When a robot's position memory is lost, a fitter moves its wrist joint back to zero by eye, and this part is the scale that he reads. It sits on the round end of the forearm's fork, a painted rim of 56.3 mm radius about the joint's axis and about 20 mm wide, next to a 3 mm dot on the wrist. One motor turn moves the joint by 3.6°, so he must set it within 1.5°. The marks must stay readable after years of spatter, dust and wiping. Nothing loads it. The run is 400 a year.

At 56.3 mm radius, 1.5° is about 1.5 mm along the rim, which the eye judges easily against a fine line. The scale therefore needs no vernier, only lines that last.

I use 1 mm aluminium 5052-H32, which rolls to the rim's radius without cracking. The strip is 38 mm long and 10 mm wide, so it fits the rim and is large enough to hold while it is set. Adhesive holds it, because nothing pulls on it and screws would need holes in the casting.

The laser cuts the outline and three lines in one go. They are 0.3 mm wide and 0.3 mm deep, so wiping can't remove them as it would print. The middle line crosses the full width and marks zero. The other two are half as long and stand 10 mm to either side, which on this radius is about 10° and shows how far off the joint is. The two are alike, so it is the longer middle line that shows which way to turn. The plate stays bare, as this alloy doesn't rust.

The part in build123d (millimetres):

```python
"""J5 zero plate."""

import math
from collections import namedtuple
from build123d import *

HERE = Location()


def outline(corners):
    """A face through corners (u, v) or (u, v, radius)."""
    face = Face(Wire.make_polygon([c[:2] for c in corners]))
    for u, v, r in (c for c in corners if len(c) == 3):
        face = face.fillet_2d(r, [face.vertices().sort_by_distance((u, v, 0))[0]])
    return face if face.normal_at().Z > 0 else Face(Wire(outline(corners[::-1]).edges()))


def inset(face, by):
    return Face(face.outer_wire().offset_2d(-by, Kind.INTERSECTION))


def slab(face, z0, z1, draft=0, at=HERE, mode=Mode.ADD):
    """An (x, y) outline drawn from z0 to z1, narrowing by the draft."""
    top = inset(face, abs(z1 - z0) * math.tan(math.radians(draft))) if draft else face
    if draft:
        return loft([at * Pos(0, 0, z0) * face, at * Pos(0, 0, z1) * top], ruled=True, mode=mode)
    return extrude(at * Pos(0, 0, z0) * face, amount=abs(z1 - z0), dir=Plane(at).z_dir * (z1 - z0), mode=mode)


def block(x0, x1, y0, y1, z0, z1, at=HERE, mode=Mode.ADD):
    with Locations(at * Pos((x0 + x1) / 2, (y0 + y1) / 2, (z0 + z1) / 2)):
        Box(abs(x1 - x0), abs(y1 - y0), abs(z1 - z0), mode=mode)


DISC_R = 56
Strip = namedtuple("Strip", "radius length width notch")
STRIP_T, TICK, TICKS = 1, 0.3, ((-10, 0.5), (0, 1), (10, 0.5))  # each tick: its place along the plate, and its share of the width
J5_SCALE = Strip(DISC_R + 0.3, 38, 10, 0)
size = J5_SCALE

half = math.degrees(size.length / 2 / (size.radius + STRIP_T / 2))
with BuildPart() as mark:
    revolve(Rot(0, 0, -half) * (Plane.XZ * outline([(size.radius, 0), (size.radius + STRIP_T, 0), (size.radius + STRIP_T, size.width), (size.radius, size.width)])), Axis.Z, 2 * half)
    if size.notch:
        slab(outline([(-size.notch, size.width), (0, size.width - size.notch), (size.notch, size.width)]), 0, size.radius + 5, at=Plane.YZ.location, mode=Mode.SUBTRACT)
    else:
        for place, share in TICKS:
            block(size.radius + STRIP_T - TICK, size.radius + 2, -TICK / 2, TICK / 2, size.width * (1 - share), size.width, Rot(0, 0, 2 * half * place / size.length), Mode.SUBTRACT)

result = mark.part
```
